Inside a sack gripper, two upright walls stand on either side of an air cylinder's front cap; design one that serves for both, 240 a year. Take the underside of the sheet-steel roof as datum, on the cylinder's centreline. The roof is flat for 224 mm across. The wall carries a plate 120 wide and 8 thick, whose top is 48 down, and a stop bar 40 wide and 15 thick, whose top is 274 down. Between roof and plate the pair passes on 4.4 kN when the jaws close. When they open, the rod lands on the bar with 4.7 kN. A valve 28 mm across leaves the cap 24 down. The cap's one adjusting screw, 31 to one side of the valve at that height, needs a screwdriver. The shed is dusty.

Each wall takes half the load, so 5 mm S235 plate is plenty, and a laser cuts the whole outline with its holes in one go. The outline is symmetrical, so one piece serves on either side.

Along the roof it is 220 wide, just inside the flat, which gives a long weld for the closing force. From 20 mm down it tapers to 120 wide at 68, below the cylinder's plate. From there only a tongue runs on to the stop bar, 30 wide: 2.35 kN / (30 × 5) = 16 MPa. The tongue ends 289 down, level with the bar's underside. It is 5 mm narrower than the bar on each side, where the weld goes. Its root has a 10 mm bevel instead of a sharp corner.

A 32 mm hole passes the valve, and one of 12 mm lets the screwdriver in. There is a 12 mm hole on each side, so the wall fits either way round.

CAD program (CadQuery, mm):

```python
"""Bulkhead. It holds the cylinder plate, and its tongue reaches down to the stop bar.

It is drawn flat, with y up from the roof's underside. MOUNT_Z, JAW_Z, CROSSHEAD_Z and STOP_BAR_TOP count from the roof's top, 3 mm higher.
"""

import math
import cadquery as cq


def sin(a):
    return math.sin(math.radians(a))


def cos(a):
    return math.cos(math.radians(a))


SHEET = 3
CORNER_R = 10  # of plates
CLAMP = dict(bore=100, stroke=600, travel=125, base=138, shoulder=51, barrel=107, square=112, cap=48, ties=89, screw=10, collar=55, nose=38, rod=25, thread=20, pitch=1.5, thread_l=40)
CUSHION_AT = 0.28  # of the cap's width, beside its port
MOUNT = 120
MOUNT_Z = -CLAMP["cap"] - SHEET  # the cylinder's front face
BULKHEAD_T, BULKHEAD_TOP, BULKHEAD_H, BULKHEAD_NOSE, BULKHEAD_HOLE, CUSHION_HOLE = 5, 220, 68, 20, 32, 12
JAW_X, JAW_Z = 185, -211
CRANK_L = 110
CRANK_POSE = -11
CRANK_SHUT = 45
LINK_L = 100
CROSSHEAD = (50, 40, 30)
CROSSHEAD_EAR = 92
JAM_NUT_T = 10
JAW_BUFFER = (40, 10, 8, 10)
STOP_BAR_T = 15
TONGUE_W = 30


def crank_tip(angle):
    return cq.Vector(JAW_X - CRANK_L * cos(angle), 0, JAW_Z + CRANK_L * sin(angle))


def ear_height(angle):
    """Of the crosshead's pins, with the cranks at that angle above level."""
    return crank_tip(angle).z + math.sqrt(LINK_L**2 - (crank_tip(angle).x - CROSSHEAD_EAR) ** 2)


CLAMP_OUT = ear_height(CRANK_SHUT) - ear_height(CRANK_POSE)
CROSSHEAD_Z = MOUNT_Z - CLAMP["shoulder"] - JAM_NUT_T - CROSSHEAD[2] / 2 - CLAMP_OUT
STOP_BAR_TOP = CROSSHEAD_Z + CLAMP_OUT - CLAMP["travel"] - CROSSHEAD[2] / 2 - JAW_BUFFER[1]

tip = STOP_BAR_TOP - STOP_BAR_T + SHEET
bulkhead = (
    cq.Workplane("XY")
    .polyline([(0, tip), (TONGUE_W / 2, tip), (TONGUE_W / 2, -BULKHEAD_H - CORNER_R), (TONGUE_W / 2 + CORNER_R, -BULKHEAD_H), (MOUNT / 2, -BULKHEAD_H),
               (BULKHEAD_TOP / 2, -BULKHEAD_NOSE), (BULKHEAD_TOP / 2, 0), (0, 0)])
    .mirrorY()
    .extrude(BULKHEAD_T)
    .faces(">Z")
    .workplane(origin=(0, 0, 0))
    .pushPoints([(0, -CLAMP["cap"] / 2)])
    .hole(BULKHEAD_HOLE)
    .pushPoints([(side * CUSHION_AT * CLAMP["square"], -CLAMP["cap"] / 2) for side in (-1, 1)])
    .hole(CUSHION_HOLE)  # for the cushion screw's driver
)

result = bulkhead
```
